- One of two handles by which a user steers a hanging vacuum lifter. It also leads trim air into the head.
- Datum: the head's vertical axis, measuring outward along the handle.
- Socket in the head: 20.2 mm bore, mouth at 64 mm, floor at 47 mm, with a 14 mm airway beyond. An M6 screw with a 4 mm point, 3 mm long, comes in from the back at 55 mm.
- A throttle block with a 20.2 mm bore sits from 82 to 122 mm and feeds air from above at 102 mm.
- Even with the throttle wide open, no more than 8 mm² of air may pass.
- A gloved hand needs 110 mm beyond the block; end by 300 mm. A cap will be made to close the end.
- Load: 200 N down at 230 mm.
- 60 a year, handled all day.

A tube serves as grip and air duct at once. I take 20 × 2.5 mm stainless 304, which needs no coating that hands would wear off. It is sawn to 223 mm, drilled and polished. It starts at the socket's floor and ends 270 mm from the head's axis, which leaves 148 mm for the hand.

Two holes go through one wall each. The upper one is a 3 mm jet under the throttle. Its 7.1 mm² is the limit on trim air, whatever the throttle does. The other, 4.2 mm at the back, takes the screw's point, so the handle can neither turn nor pull out.

The jet sets the limit only if no air gets in elsewhere. The gap round the screw's point alone is 1.3 mm², which would make 8.4 with the jet, over the 8 allowed. So the handle and the screw's point are bedded in anaerobic sealant in the socket, and the end cap is glued in airtight.

At the socket's mouth, 200 N × 166 mm over 537 mm³ gives 62 MPa. At the jet the plain stress is 48 MPa, perhaps three times that at the hole's edge, still below the yield of about 200.

The part in CadQuery (millimetres):

```python
"""Left handle."""

import cadquery as cq

HANDLE_D = 20
HANDLE_WALL = 2.5
HANDLE_END = 270
SOCKET_AT = 47
SET_SCREW_AT = 55
DOG_HOLE = 4.2
HANDLE_L = HANDLE_END - SOCKET_AT
TRIM_AT = -102
TRIM_JET = 3  # all the air that the trim valve can let in


def make_left_handle():
    """Along z from the floor of its socket, with x up and y to the back; it leads the trim air to the head."""
    trim_jet = (
        cq.Workplane("YZ", origin=(0, 0, -TRIM_AT - SOCKET_AT))
        .circle(TRIM_JET / 2)
        .extrude(HANDLE_D / 2)
    )
    left_dog = (
        cq.Workplane("XZ", origin=(0, 0, SET_SCREW_AT - SOCKET_AT))
        .circle(DOG_HOLE / 2)
        .extrude(-HANDLE_D / 2)
    )
    return make_tube(HANDLE_D, HANDLE_D - 2 * HANDLE_WALL, HANDLE_L).cut(trim_jet).cut(left_dog)


def make_tube(d, bore, length):
    return cq.Workplane("XY").circle(d / 2).circle(bore / 2).extrude(length)


result = make_left_handle()
```
